The shell is the rolling wall of a drum 200 mm long that clings to steel tubes by magnets standing still inside it. Every millimetre between magnet and tube costs pull, and the shell must not carry the flux itself. The magnets' can reaches a radius of 74.35. At each end a cap enters with a 151.4 diameter for 12 mm, then 150.4 with a 2.5 mm O-ring on a 146.5 root; six M4 countersunk screws hold it, 6.5 from the end. A bonded tread of 155 bore and 174 length lies in the middle, 160 in outside diameter. Tubes press with up to 1.15 kN, flat plate with up to 1.7 kN, and the drive brings 92 N m through one cap. Wet ash surrounds it. We build 160 a year.

Ordinary steel would short the magnets, and a thick wall would hold them off. I turn the shell from 7075-T6 tube, for its high yield strength in a thin section. Under the tread it measures 154.95 outside and 150.5 inside, so the wall is 2.2 mm and clears the can by 0.9. Whether it keeps that gap with 1.7 kN on a single tube crown must be tested.

The ends need more metal for the screw heads, which sink 2.5 mm. Bands 13 mm wide and 157 in diameter give 2.75 mm there, stay 1.5 below the tread's surface and locate the tread sideways. The six screws at the driven end share 92 / 0.0757 = 1.2 kN, about 200 N each. Short cones behind the 151.5 seats lead the O-rings into the bore without cutting them.

CAD program (build123d, mm):

```python
"""Shell, turned about z. Its ends lie at z = 17 and z = 217; z = 0 is the inner face of the robot's side frame, 17 from the shell."""

from build123d import *

DRUM_L = 200
DRUM_GAP = 17
DRUM_END = DRUM_GAP + DRUM_L
BAND_D, BAND_L, RIM_SCREWS = 157, 13, 6
SHELL_D = 155
SHELL_BORE = 150.5
CAP_SEAT = 151.5
CAP_STEP = 12
GLUE = 0.05
CLEAR = {2: 2.4, 2.5: 2.9, 3: 3.4, 4: 4.5, 5: 5.5, 6: 6.6, 8: 9, 12: 13}
X = Vector(1, 0, 0)
UP, DOWN = (Align.CENTER, Align.CENTER, Align.MIN), (Align.CENTER, Align.CENTER, Align.MAX)


def radial(r, angles, heights):
    return [Rot(0, 0, a) * Plane((r, 0, z), z_dir=X).location for z in heights for a in angles]


def sunk(places, depth):
    return [p * Pos(0, 0, -depth) for p in places]


def drill(places, d, depth, above=0):
    with Locations(*sunk(places, -above)):
        Cylinder(d / 2, depth + above, align=DOWN, mode=Mode.SUBTRACT)


def countersink(places, m, depth):
    """For ISO 10642 heads."""
    drill(places, CLEAR[m], depth)
    with Locations(*sunk(places, 0.62 * m)):
        Cone(m / 2, 1.25 * m, 0.75 * m, align=UP, mode=Mode.SUBTRACT)


def profile(*corners):
    """Half section of a turned piece, through corners (diameter, z) or (diameter, z, chamfer)."""
    plain, points = [Vector(c[0] / 2, c[1]) for c in corners], []
    for k, (corner, p) in enumerate(zip(corners, plain)):
        beside = (plain[k - 1], plain[(k + 1) % len(plain)])
        points += [p + (q - p).normalized() * corner[2] for q in beside] if len(corner) > 2 else [p]
    with BuildSketch(Plane.XZ) as section:
        Polygon(*points, align=None)
    return section.sketch


RIM_ANGLES = [k * 360 / RIM_SCREWS for k in range(RIM_SCREWS)]
RIM_PLACES = radial(BAND_D / 2, RIM_ANGLES, (DRUM_GAP + BAND_L / 2, DRUM_END - BAND_L / 2))

near, far, cone = DRUM_GAP, DRUM_END, CAP_STEP + 1.5  # a cone leads each O-ring into the bore
bed = SHELL_D - GLUE
with BuildPart() as shell:
    revolve(profile((CAP_SEAT, near, 0.5), (BAND_D, near, 0.5), (BAND_D, near + BAND_L), (bed, near + BAND_L), (bed, far - BAND_L), (BAND_D, far - BAND_L),
                    (BAND_D, far, 0.5), (CAP_SEAT, far, 0.5), (CAP_SEAT, far - CAP_STEP), (SHELL_BORE, far - cone), (SHELL_BORE, near + cone),
                    (CAP_SEAT, near + CAP_STEP)), Axis.Z)
    countersink(RIM_PLACES, 4, 4)

result = shell.part
```
